This piece joins the round shank of a robot-held gripper to the gripper's base plate. Everything is centred on the tool axis.

- Shank side: the shank ends in a 20 mm round shoulder with a 13.95 mm square on it, corners R2.5, 3 mm long. It has an M8 thread in its end, for a countersunk screw with a 17.9 mm head.
- Base side: a flat plate 44 mm wide, with a round recess of 22 mm, 3 mm deep, and four M5 threads on a 34 mm square.
- Nothing may stand more than 3 mm into the recess, screw head included.
- Load: 8 N m of bending at 3 g, and torque, which must not rest on friction alone.
- Indoors, up to 60 °C.
- 600 a year.

The piece has to centre two neighbours, lock one against turning and hide a large screw head. I mill it from 6061-T6 plate and anodise it.

It is 44 mm square with R5 corners, to match the base plate, and 6 mm thick. A spigot of 21.95 mm, 2.5 mm high, centres it in the recess and stays 0.5 mm off its floor.

The shank's square goes into a 14 mm socket, 3.3 mm deep, so the shank seats on its shoulder and not on the end of the square. The shoulder then carries the bending and the square the torque.

The spigot also makes room for the M8 head. At the centre there are 8.5 mm of metal. The socket takes 3.3 and the countersink about 4.5, which leaves a short cylindrical land of 0.7 mm. In the 6 mm plate alone, the two would run into each other.

Four 5.5 mm holes take the M5 screws.

CAD program (CadQuery, mm):

```python
"""Flange."""

import cadquery as cq

CLEARANCE = {3: 3.4, 4: 4.5, 5: 5.5, 8: 9}
COUNTERSUNK_HEAD = {4: (8, 0.3, 2.5), 8: (17.92, 0, 5)}  # DIN 7991 M4, ISO 10642 M8: diameter, rim, key
COUNTERSINK = {size: d + 2 * rim for size, (d, rim, _) in COUNTERSUNK_HEAD.items()}
LEAD_IN = 0.3
RUNNING = 0.05
BOLT_PITCH = 34
SHANK_THREAD = 8
SQUARE_W = 14
SQUARE_R = 2.5
SOCKET_DEPTH = 3.3
FRAME_W = 44
FRAME_R = 5
FLANGE_T = 6
PILOT_D = 22
PILOT_H = 2.5


shank_square = (
    cq.Workplane("XY")
    .rect(SQUARE_W, SQUARE_W)
    .extrude(SOCKET_DEPTH)
    .edges("|Z")
    .fillet(SQUARE_R)
)

pilot = (
    cq.Workplane("XY", origin=(0, 0, FLANGE_T))
    .circle((PILOT_D - RUNNING) / 2)
    .extrude(PILOT_H)
    .faces(">Z")
    .edges()
    .chamfer(LEAD_IN)
)

flange = (
    cq.Workplane("XY")
    .rect(FRAME_W, FRAME_W)
    .extrude(FLANGE_T)
    .edges("|Z")
    .fillet(FRAME_R)
    .union(pilot)
    .cut(shank_square)
)

flange = (
    flange.faces("<Z")
    .edges(cq.selectors.BoxSelector((-SQUARE_W, -SQUARE_W, -1), (SQUARE_W, SQUARE_W, 1)))
    .chamfer(LEAD_IN)
)

flange = (
    flange.faces(">Z")
    .workplane(origin=(0, 0, 0))
    .cskHole(CLEARANCE[SHANK_THREAD], COUNTERSINK[SHANK_THREAD], 90)
    .rarray(BOLT_PITCH, BOLT_PITCH, 2, 2)
    .hole(CLEARANCE[5])
)

result = flange
```
